Each wheel of a skid-steered snow plough is driven by its own gearbox. This part carries the wheel's hub and the last gear. 800 a year, four to a machine.

Along its axis, from the gearbox's joint plane, outward positive:
- −12 to 0 mm: bearing 6005, bore 25 mm.
- 8 to 42 mm: gear, bore 25 mm, with an 8 mm keyway.
- 42 to 52 mm: loose spacer.
- 52 to 67 mm: bearing 6205, bore 25 mm.
- 67 to 128 mm: loose sleeve under the seal.
- 128 to 174 mm: hub, bore 25 mm, with an 8 mm keyway.
- An M10 bolt and a washer at the outer end press hub, sleeve, bearing 6205, spacer and gear inward with 25 kN; bearing 6005 stays free of this force.

Loads:
- Torque up to 116 N m.
- At the wheel's middle plane, 172 mm: 1,350 N over bumps, plus 360 N sideways at 200 mm radius in turns.

Grease inside, salted slush outside.

Bending is worst at the outer bearing, whose middle lies 112.5 mm from the wheel's plane: 1,350 × 0.1125 + 360 × 0.2 = 224 N m. On 25 mm that is 146 MPa, and about 160 MPa with the torque. C45 bar carries this without heat treatment, and both key seats lie clear of that section.

A 31 mm collar from 0 to 8 mm separates the inner bearing from the gear and takes the bolt's 25 kN. The outer end stops at 172 mm, 2 mm short of the hub's face, so the washer clamps the hub and not the axle. The M10 thread is 26 mm deep.

The bearing seats are ground to 25.01 mm for a light press. Beyond 67 mm the axle drops to 24.96 mm, so that sleeve and hub slide on. Two milled seats take 8 × 7 mm keys, 28 mm long for the gear and 36 mm for the hub. It is turned between chuck and centre, then zinc-plated. The bearing seats and the gear's seat, which has the same 25.01 mm, are ground last: 8 µm of zinc on top would swell them to about 25.026 mm, too tight for a light press. They stay bare, and lie in the grease.

The part in build123d (millimetres):

```python
"""Axle."""

from build123d import *

PLATE = 5
TUBE = 40
PITCH = {3: 0.5, 4: 0.7, 5: 0.8, 6: 1, 8: 1.25, 10: 1.5, 12: 1.75, 16: 2}
SLIP = 0.04
TIGHT = 0.01
TRACK = 806
LONG_Y = 190
MOUNT_Y = LONG_Y + TUBE / 2 + PLATE  # face that carries the gear units
LID_T = 16
PARTING_Y = MOUNT_Y + LID_T
WHEEL_Z = TRACK / 2 - PARTING_Y
BEARINGS = {"6205": (25, 52, 15, 33.6), "6005": (25, 47, 12, 32), "6002": (15, 32, 9, 20.4)}  # bore, outside, width, inner ring
AXLE_D = 25
COLLAR_D = 31
COLLAR_L = 8
OUTER_BEARING_Z = 52
KEYS = {"Gear key": (8, 7, 28, 4, 3.3), "Hub key": (8, 7, 36, 4, 3.3), "Lay key": (6, 6, 14, 3.5, 2.8)}  # DIN 6885: width, height, length, depth in shaft and hub
GEAR_KEY_Z = 25
HUB_KEY_Z = WHEEL_Z - 23
AXLE_THREAD_L = 26
SLEEVE_Z = OUTER_BEARING_Z + BEARINGS["6205"][2]
DOWN = (Align.CENTER, Align.CENTER, Align.MAX)


def turned(*profile):
    """The half section through (diameter, z) for a revolve about z."""
    with BuildSketch(Plane.XZ, mode=Mode.PRIVATE) as section:
        Polygon(*[(d / 2, z) for d, z in profile], align=None)
    return section.sketch


def key_seat(key, shaft, z):
    """The milled pocket in a shaft, on +x."""
    width, height, length, depth, _ = KEYS[key]
    with BuildSketch(Plane((shaft / 2 - depth, 0, z), x_dir=(0, 0, 1), z_dir=(1, 0, 0)), mode=Mode.PRIVATE) as pocket:
        SlotOverall(length, width)
    extrude(pocket.sketch, height, mode=Mode.SUBTRACT)


AXLE_END = WHEEL_Z

inner, seat, slip = -BEARINGS["6005"][2], AXLE_D + TIGHT, AXLE_D - SLIP
with BuildPart() as axle:
    revolve(turned((0, inner), (seat - 2, inner), (seat, inner + 1), (seat, 0), (COLLAR_D, 0), (COLLAR_D, COLLAR_L), (seat, COLLAR_L), (seat, SLEEVE_Z), (slip, SLEEVE_Z + 1),
                   (slip, AXLE_END - 1), (slip - 2, AXLE_END), (0, AXLE_END)), Axis.Z)
    with Locations((0, 0, AXLE_END)):  # M10 for the hub's bolt
        Cylinder(10 / 2, AXLE_THREAD_L, align=DOWN, mode=Mode.SUBTRACT)
        Cylinder((10 - PITCH[10]) / 2, AXLE_THREAD_L + 2 * PITCH[10], align=DOWN, mode=Mode.SUBTRACT)
    key_seat("Gear key", AXLE_D, GEAR_KEY_Z)
    key_seat("Hub key", AXLE_D, HUB_KEY_Z)

result = axle.part
```
